On a cable-driven hand exoskeleton a sheath ends at a metal guide, and the slack in its lines has to be taken up there by hand.

- The guide is 6.5 mm wide and has an M3 hole, threaded 10 mm deep. An M3 lock nut, up to 1.8 mm thick, goes against its face.
- The sheath ends in a steel cap of 3.45 mm diameter, 5.5 mm long. Only the lines' pull keeps it seated, and it must come out by hand.
- A bundle of five lines, 1.1 mm across, runs through the middle.
- The sheath pushes toward the guide with up to 190 N.
- Adjustment: 4 mm or more, without twisting the sheath.
- 60 a year, used indoors.

A hollow screw does the whole job: backing it out lengthens the sheath's path. It is turned from free-cutting brass and nickel-plated.

The M3 thread is 10 mm long. With the lock nut on and the screw 4 mm out, at least 4.2 mm still sits in the guide. The bore is 1.5 mm, which leaves the bundle 0.2 mm all round. The moving lines would fray on sharp edges at its two ends, so both are rounded to 0.2 mm. The weakest section is the thread's root, 2.39 mm over a 1.5 mm bore, or 2.7 mm². There 190 N gives 70 MPa in compression, which brass bears.

The head is 5.5 mm across, inside the guide's width, and 4 mm long, for the fingers. It is sunk 3.5 mm wide and 3 mm deep for the cap. With 0.05 mm of play the head turns round the cap, so the sheath isn't twisted, and 2.5 mm of cap stays out to be gripped.

The model, in OpenSCAD:

```openscad
// Sheath adjuster. A hollow screw: backing it out of the guide tensions the cable. Its head,
// whose knurl isn't drawn, turns round the sheath's cap, which only the lines' pull keeps in its seat.

$fn = 96;

LEAD_IN = 0.3;
CAP_SEAT = 3.5;
CAP_SEAT_L = 3;
ADJUSTER_D = 3;
ADJUSTER_L = 10;
ADJUSTER_OUT = 4;
ADJUSTER_HEAD = 5.5;
ADJUSTER_BORE = 1.5;
ADJUSTER_EDGE = 0.2;  // radius of the bore's edges, where the lines rub

// Points of an arc round a centre, from one angle to another.
function arc(centre, r, from, to, steps = 24) =
    [for (i = [0:steps]) let (a = from + (to - from) * i / steps) centre + r * [cos(a), sin(a)]];

module adjuster() {
    edge_x = ADJUSTER_BORE / 2 + ADJUSTER_EDGE;
    seat_z = ADJUSTER_OUT - CAP_SEAT_L;

    rotate_extrude()
        polygon(concat(
            arc([edge_x, ADJUSTER_EDGE - ADJUSTER_L], ADJUSTER_EDGE, 180, 270),
            [
                [ADJUSTER_D / 2 - LEAD_IN, -ADJUSTER_L],
                [ADJUSTER_D / 2, LEAD_IN - ADJUSTER_L],
                [ADJUSTER_D / 2, 0],
                [ADJUSTER_HEAD / 2, 0],
                [ADJUSTER_HEAD / 2, ADJUSTER_OUT],
                [CAP_SEAT / 2, ADJUSTER_OUT],
                [CAP_SEAT / 2, seat_z]
            ],
            arc([edge_x, seat_z - ADJUSTER_EDGE], ADJUSTER_EDGE, 90, 180)
        ));
}

adjuster();
```
